An underwater lamp for sewer pipes needs something to keep its front glass and seal in place, 240 a year. The lamp's front face is the datum: it is 32 mm wide, the 20 mm glass lies 0.1 mm below it on a shoulder, an O-ring of 1.5 mm cord sits round the glass in a 22.4 mm recess 2 mm deep, and four M2 threads, 5 mm deep, lie on a 27 mm circle at 45°. Behind the glass a 17 mm lens throws a 60° beam that should be shaded as little as possible; 50 m of water presses the glass inward, while air warming inside can push it outward by 0.2 bar.

Water holds the glass on its shoulder, so the ring works only in shallow water and on the bench. There 0.2 bar over the 22.4 mm recess is 8 N, or 2 N a screw.

The bore can therefore be generous. At 18 mm it clears the lens and still laps the glass by 1 mm all round. It also covers the O-ring's recess, so the seal can't creep out.

The ring is 2 mm thick. A thicker one would cut off more of the beam's edge, and with M2x6 screws this leaves 4 mm of thread in the housing. The outside is 31.6 mm, just inside the lamp's face, which leaves 1.1 mm of metal outside the 2.4 mm holes.

Flat 6061-T6 is laser-cut, the small holes are drilled, and the ring is clear anodised against sewage.

The model, in OpenSCAD:

```openscad
// Lamp ring.

$fn = 96;

LAMP_HALF = 16;
LAMP_RING_SCREWS = circle_of(27, 4, 45);
CLEARANCE = 2.4;
THICKNESS = 2;
BORE = 18;

function polar(r, degrees) = [r * cos(degrees), r * sin(degrees)];

function circle_of(d, count, first = 0) =
    [for (k = [0 : count - 1]) polar(d / 2, first + 360 * k / count)];

module discs(d, centres = [[0, 0]]) {
    for (p = centres)
        translate(p)
            circle(d = d);
}

linear_extrude(THICKNESS)
    difference() {
        discs(2 * LAMP_HALF - 0.4);
        discs(BORE);
        discs(CLEARANCE, LAMP_RING_SCREWS);
    }
```
